This closes the front of an oil-filled thruster and houses its pressure compensator. Zero is the end face of the motor housing; plus is forward. All in mm.

The housing is 55 across with a 42 bore, free to −8 at its wall and to −12 in the middle, and has three M3 threads on a 24.25 radius. A 3 mm ring lies on its face. At mid-stroke the 31.8 piston, with its O-ring, spans −5 to 6. Its 12 mm boss ends at 25, and a 7 mm rod carries a 12 mm washer, 1 thick, whose underside is at 57. A 23 mm spring, 24 long at mid-stroke and 41 to 62 N, pushes the piston toward the oil. The piston needs 5 mm of travel each way, with stops, and the crew must see its level from outside. Sea water stands in front of the piston. 160 a year.

With oil behind the piston and sea in front, the nose never carries the full depth pressure, so its shape follows the piston. It is turned from 6061 and anodised.

A spigot of just under 42 enters the housing by 8 and carries an O-ring. The 32 bore runs forward to a floor at 30, where the spring sits. The piston's boss meets that floor after 5 mm. A 9.5 hole lets rod and sea through, and opens into a 14 mm pocket with its floor at 52, which stops the washer 5 mm the other way. So both stops are turned faces, and the stroke is worth 4 ml each way.

The tip ends at 58, flush with the washer at mid-stroke. A notch across it, 8 wide and 6 deep, shows the washer from the side down to 52, level with the pocket's floor. At the back stop the washer lies at 52 to 53; a notch 4 deep would end at 54 and hide it just when the oil is lowest. So the crew can see the level over the whole stroke, and a washer near the notch's floor calls for oil.

Three M3 screws sit in 6 mm recesses that open through the rounded shoulder, so a key reaches them from the front.

CAD program (build123d, mm):

```python
"""Nose. z runs forward; the housing's end face, the brief's zero, is at z = 212."""

from build123d import *

CLEAR = {3: 3.4, 4: 4.5, 5: 5.5, 6: 6.6, 8: 9.0}
GROOVE_W, GROOVE_DEPTH = 2.65, 1.6  # for O-rings of 2 mm cord
SLIP = 0.06  # comes off each spigot
CAN_D = 55
HOUSING_END = 212
CHAMBER_D = 42
SIGHT_W = 8
SIGHT_DEPTH = 6  # down to the pocket's floor, where the washer stops
NOSE_RING_T, NOSE_SPIGOT_Z, NOSE_GROOVE_Z, NOSE_SCREW_R, NOSE_SCREW_Z = 3, 204, 206, 24.25, 234.5
NOSE_DOME_Z, NOSE_DOME_R, NOSE_TIP_D, THRUSTER_L = 246, 16, 23, 270
NOSE_BORE, NOSE_FLOOR, SEA_HOLE_D, TIP_BORE, TIP_FLOOR = 32, 242, 9.5, 14, 264
DOWN = (Align.CENTER, Align.CENTER, Align.MAX)
C03, C05, C1 = ("chamfer", 0.3), ("chamfer", 0.5), ("chamfer", 1)
HALF_SECTION = Plane(Rot(0, 0, 210) * Plane.XZ.location)  # clear of the screw holes


def R(radius):
    return ("fillet", radius)


def outline(*points, on=Plane.XY):
    """A polygon; a third item of a point chamfers or rounds that corner."""
    with BuildSketch(on) as shape:
        Polygon(*[p[:2] for p in points], align=None)
        for x, y, (kind, size) in (p for p in points if len(p) > 2):
            corner = shape.vertices().sort_by_distance((x, y, 0))[0]
            chamfer(corner, size) if kind == "chamfer" else fillet(corner, size)
    return shape.sketch


def profile(*points):
    """The half section of a turned piece, from (diameter, z) points."""
    return outline(*[(d / 2, *rest) for d, *rest in points], on=HALF_SECTION)


def groove(d, z, way=1):
    """An O-ring's groove in a spigot of diameter d, from z on."""
    root, far = d + SLIP - 2 * GROOVE_DEPTH, z + way * GROOVE_W
    return [(d, z), (root, z), (root, far), (d, far)]


def circle_of(pcd, z, angles):
    return [Rot(0, 0, a) * Pos(pcd / 2, 0, z) for a in angles]


def bored(d, depth):
    Cylinder(d / 2, depth, align=DOWN, mode=Mode.SUBTRACT)


BETWEEN = (60, 180, 300)

spigot, face = CHAMBER_D - SLIP, HOUSING_END + NOSE_RING_T
outside = [(spigot, NOSE_SPIGOT_Z, C05), *groove(spigot, NOSE_GROOVE_Z), (spigot, face), (CAN_D, face, C03),
           (CAN_D, NOSE_DOME_Z, R(NOSE_DOME_R - 0.5)), (NOSE_TIP_D, NOSE_DOME_Z), (NOSE_TIP_D, THRUSTER_L, C1)]
sea_way = [(TIP_BORE, THRUSTER_L), (TIP_BORE, TIP_FLOOR), (SEA_HOLE_D, TIP_FLOOR), (SEA_HOLE_D, NOSE_FLOOR)]
with BuildPart() as nose:
    revolve(profile(*outside, *sea_way, (NOSE_BORE, NOSE_FLOOR), (NOSE_BORE, NOSE_SPIGOT_Z, C05)), Axis.Z)
    with Locations(*circle_of(2 * NOSE_SCREW_R, NOSE_DOME_Z, BETWEEN)):
        bored(6, NOSE_DOME_Z - NOSE_SCREW_Z)
        bored(CLEAR[3], NOSE_DOME_Z - face)
    with Locations((0, 0, THRUSTER_L)):  # the piston's washer shows the oil's level in this notch
        Box(NOSE_TIP_D + 2, SIGHT_W, SIGHT_DEPTH, align=DOWN, mode=Mode.SUBTRACT)

result = nose.part
```
